Operators read a valve's state from a light on top of its control unit, and this part is the window over the lamps. It closes a 73 mm round opening in a domed polycarbonate hood and rests on a ledge 2.6 mm wide. From that ledge, the hood's outside is a sphere of 53 mm radius centred 35 mm below, and the window must carry on that shape so that wash water runs off. The circuit board's top edge is 2.5 mm below the ledge. The joint has to be permanent and watertight. 1,080 are needed a year.

The window is a cap of the same 53 mm sphere, so no edge stands up to hold water. It is 72.9 mm across and stands 18 mm above the ledge, with a wall of 2.5 mm; the hollow inside leaves the board's lamps free.

I choose polycarbonate because the hood is polycarbonate: the two can be welded by ultrasound, with no glue or gasket. It also passes light and takes knocks.

A short upright rim, 2.2 mm thick, stands on the ledge and carries the weld. Its outside narrows by 0.05 mm toward the top, which lets it leave the mould, and it has 0.05 mm of play in the opening, so it centres itself before welding. If the rim's foot were flat, like the ledge, nothing would gather the ultrasound to start an even melt, and the weld couldn't be relied on to be watertight. So the foot has a pointed ridge all round its middle, 0.5 mm high with a 60° tip, which melts and spreads over the ledge. The window sinks by nearly that height in welding, and so comes level with the hood's outside.

The wall is nearly even from crown to rim, so it cools without sink marks. At over a thousand a year a simple two-part mould is justified, as the shape has no undercut.

The part in OpenSCAD (millimetres):

```openscad
// Lens, drawn at its height in the control unit: the ledge is at z = LENS_SEAT, not at z = 0.

$fn = 192;

HOOD_R = 53;
HOOD_Z = 140.5;
HOOD_WALL = 2.5;
LENS_R = 36.5;
LENS_SEAT = 175.5;
LENS_RIM = 2.2;
// The weld ridge is drawn as moulded, so it reaches below the ledge that it melts onto.
RIDGE_H = 0.5;
RIDGE_TIP = 60;

inner = HOOD_R - HOOD_WALL;
foot = LENS_R - 0.05;
rim = LENS_R - 0.1;
ridge = foot - LENS_RIM / 2;
ridge_half = RIDGE_H * tan(RIDGE_TIP / 2);
arc_steps = 48;

// Points on a ball centred at HOOD_Z, from r1 to r2 off its axis.
function arc(ball, r1, r2) =
    let (a1 = asin(r1 / ball), a2 = asin(r2 / ball))
    [for (i = [0 : arc_steps])
        let (a = a1 + (a2 - a1) * i / arc_steps)
        [ball * sin(a), HOOD_Z + ball * cos(a)]];

module lens() {
    rotate_extrude()
        polygon(concat(
            [[foot - LENS_RIM, LENS_SEAT], [ridge - ridge_half, LENS_SEAT], [ridge, LENS_SEAT - RIDGE_H],
             [ridge + ridge_half, LENS_SEAT], [foot, LENS_SEAT]],
            arc(HOOD_R, rim, 0),
            arc(inner, 0, rim - LENS_RIM)
        ));
}

lens();
```
